- Base of an indoor delivery robot, 68 kg loaded. Origin midway between the drive wheels; underside 82 mm above the floor.
- Below: casters, M6 on 46 mm squares, at (±130,−172) and (±130,180), 20 mm trail, up to 270 N each when a push tips the robot onto one side.
- Above: pillars with 14 mm spigots and M8 screws at (±180,±118); columns with M8 at (±105,−65) and 5 mm pins at y −79 (round) and −51 (diamond, free along y); M6 studs at (±112.5,50).
- Moving through it: wheels 170 x 45 at x ±170; 84 mm brakes reaching x ±125; axle clamps x ±85–125, y −17 to 34, with leads inboard.
- Screws: M5 (±45,−80), (±45,217); M4 (±85,−50), (±85,117), (±130,±79); M3 (−20,−121), (20,−99).
- Boards 10 mm up, on self-clinching M3 standoffs in 4.2 mm holes: 180 x 70 pattern about (0,−185), plus (±42,−194), (0,−150); 86 x 78 about (±133,174).
- Switch leads, 36 mm, at (166,−228).
- Cover screws: horizontal M4 at (±205.2,±140), 102 above the floor.
- 3,000 a year.

Nearly everything bolts to this part, so one flat plate with all its holes cut in one laser setting keeps the positions true. I take 4 mm S235. A caster's 270 N acts up to 100 mm from the nearest pillar: 27 N m on a strip only 60 mm wide, of which the pillar's 14 mm hole leaves 46, is 220 MPa, only just under the yield of 235.

At 4 mm the plate can be tapped directly for the M3 to M6 screws. The casters get clearance holes for nuts. The pin holes are reamed to 5.03 mm, a close sliding fit for the columns' pins.

A stepped bay at each side passes wheel, brake and axle clamp, and runs in to x 76 for the leads. Only the cover screws need a vertical face. Four 18 mm wide tabs, bent up with a 4 mm inside radius, put a tapped hole there, so no bracket has to be added. Black paint, kept out of the threads, pin holes and standoff holes, protects it from wet floors.

The model, in CadQuery:

```python
"""Chassis; z = 0 is the floor. A bay at each side passes wheel, brake and axle clamp; four tabs take the cover screws."""

import cadquery as cq

CX, CY = 140, 175
CHASSIS_Z = 82
CHASSIS_T = 4
CHASSIS_TOP = CHASSIS_Z + CHASSIS_T
SKIRT_SCREW_Y = 140
SKIRT_SCREW_Z = 102
CHASSIS_TAB_X = 205.2
CHASSIS_EDGE_X = CHASSIS_TAB_X - 2 * CHASSIS_T - 1
TRACK = 340
AXLE_FLATS = 14
BRAKE_D = 84
BRAKE_BACK = -45
STRUT_X = 112.5
GUIDE_X = 105
STRUT_CARRIAGE = (34, 61.4, 28)
SLIDER = (40, 10)
COLUMN = (20, 40)
DOWEL_PITCH = 28
DOWEL_SLIP = 5.03
STRUT_RAIL_Y = -AXLE_FLATS / 2 - SLIDER[1] - STRUT_CARRIAGE[2]
COLUMN_Y = STRUT_RAIL_Y - COLUMN[1] / 2
SPRING_Y = 50
ARCH_X, ARCH_R, ARCH_WALL, ARCH_SCREW = 139, 97, 2, (130, 79)
CASTER_X = 130
CASTER_PITCH = 46
CASTERS = [(side * CASTER_X, y) for side in (-1, 1) for y in (-172, 180)]  # as far out as they can swivel
POST_X = 180
POST_Y = 118
SPIGOT_D = 14
BATTERY = (140, 260, 84)
BATTERY_Y = 70
BATTERY_STOP_SCREWS = [(-45, 17), (45, 17)]
FELT = (20, 120, 3)
BRIDGE_X = 73
BRIDGE_YS = (-59, 126)
POWER_BOARD, POWER_BOARD_Y, POWER_POSTS = (190, 80), -185, [(-42, -9), (42, -9), (0, 35)]  # more posts behind fuse and plugs
RESISTOR_AT = (0, -110)
RESISTOR_HOLES = [(11, -20), (-11, 20)]
DRIVER_BOARD, DRIVER_AT = (96, 88), (133, 174)
CLEAR = {3: 3.4, 4: 4.5, 5: 5.5, 6: 6.6, 8: 9}
STANDOFF_D = 4.2
SIDES = (-1, 1)


def grid(width, length, x=0, y=0):
    """The four corners of a hole pattern."""
    return [(x + i * width / 2, y + j * length / 2) for i in SIDES for j in SIDES]


def board_holes(size, x=0, y=0):
    return grid(size[0] - 10, size[1] - 10, x, y)


def outline(points):
    """A polygon; a third number rounds that corner."""
    corners = [p[:2] for p in points]
    sketch = cq.Sketch().polygon(corners + corners[:1])
    for x, y, *radius in points:
        if radius:
            sketch.reset().vertices(cq.selectors.NearestToPointSelector((x, y, 0))).fillet(radius[0])
    return sketch.reset()


def column_holes(pitch, x=0):
    return [(x, COLUMN_Y + side * pitch / 2) for side in SIDES]


def caster_screws():
    return [hole for x, y in CASTERS for hole in grid(CASTER_PITCH, CASTER_PITCH, x, y)]


def power_holes():
    return board_holes(POWER_BOARD) + POWER_POSTS


def base_standoffs():
    return [(x, POWER_BOARD_Y + y) for x, y in power_holes()] + [hole for side in SIDES for hole in board_holes(DRIVER_BOARD, side * DRIVER_AT[0], DRIVER_AT[1])]


def bridge_screws():
    return [(side * (BRIDGE_X + 12), y) for side in SIDES for y in (BRIDGE_YS[0] + 9, BRIDGE_YS[1] - 9)]


def arch_screws():
    return grid(2 * ARCH_SCREW[0], 2 * ARCH_SCREW[1])


def dowels():
    return [hole for side in SIDES for hole in column_holes(DOWEL_PITCH, side * GUIDE_X)]


def battery_stops():
    """(way out, y of the face) of the stop behind the battery's felt, and of the one before the battery."""
    return [(-1, BATTERY_Y - BATTERY[1] / 2 - FELT[2]), (1, BATTERY_Y + BATTERY[1] / 2)]


def battery_stop_screws():
    return [(x, face + way * y) for way, face in battery_stops() for x, y in BATTERY_STOP_SCREWS]


def resistor_screws():
    return [(RESISTOR_AT[0] + y, RESISTOR_AT[1] - x) for x, y in RESISTOR_HOLES]


edge, edge_y, wheel_x, wheel_y = CHASSIS_EDGE_X, SKIRT_SCREW_Y + 20, ARCH_X + ARCH_WALL + 1, ARCH_R - ARCH_WALL - 2
brake_x, brake_y, lead_x = TRACK / 2 + BRAKE_BACK - 2, BRAKE_D / 2 + 3, BRIDGE_X + 3
corner = [(210, edge_y), (edge, edge_y, 2), (edge, wheel_y), (wheel_x, wheel_y, 3), (wheel_x, brake_y, 3), (brake_x, brake_y, 2)]
bay = [*corner, (brake_x, 37, 2), (lead_x, 37, 5), (lead_x, -20, 5), (brake_x, -20, 2), *[(x, -y, *r) for x, y, *r in corner[::-1]]]
tab = [
    (edge - 1, CHASSIS_Z),
    (CHASSIS_TAB_X, CHASSIS_Z, 2 * CHASSIS_T),
    (CHASSIS_TAB_X, SKIRT_SCREW_Z + 8),
    (CHASSIS_TAB_X - CHASSIS_T, SKIRT_SCREW_Z + 8),
    (CHASSIS_TAB_X - CHASSIS_T, CHASSIS_TOP, CHASSIS_T),
    (edge - 1, CHASSIS_TOP),
]
base = cq.Workplane("XY", origin=(0, 0, CHASSIS_Z))

chassis = base.rect(2 * (CX + 60), 2 * (CY + 60)).extrude(CHASSIS_T).edges("|Z").fillet(60)

opening = base.placeSketch(outline(bay)).extrude(CHASSIS_T, combine=False)
chassis = chassis.cut(opening).cut(opening.mirror("YZ"))

for end in SIDES:
    bracket = cq.Workplane("XZ", origin=(0, end * SKIRT_SCREW_Y + 9, 0)).placeSketch(outline(tab)).extrude(18)
    chassis = chassis.union(bracket).union(bracket.mirror("YZ"))

chassis = chassis.cut(
    cq.Workplane("YZ", origin=(-CHASSIS_TAB_X, 0, 0))
    .pushPoints([(end * SKIRT_SCREW_Y, SKIRT_SCREW_Z) for end in SIDES])
    .circle(4 / 2)
    .extrude(2 * CHASSIS_TAB_X)
)

for diameter, centres in (
    (CLEAR[6], caster_screws()),
    (SPIGOT_D, grid(2 * POST_X, 2 * POST_Y)),
    (CLEAR[8], [(side * GUIDE_X, COLUMN_Y) for side in SIDES]),
    (DOWEL_SLIP, dowels()),
    (6, [(side * STRUT_X, SPRING_Y) for side in SIDES]),
    (5, battery_stop_screws()),
    (4, bridge_screws() + arch_screws()),
    (3, resistor_screws()),
    (STANDOFF_D, base_standoffs()),
    (36, [(166, -228)]),  # way up for the leads of the main switch and the jack
):
    holes = cq.Workplane("XY", origin=(0, 0, CHASSIS_Z)).pushPoints(centres).circle(diameter / 2).extrude(CHASSIS_T)
    chassis = chassis.cut(holes)

result = chassis
```
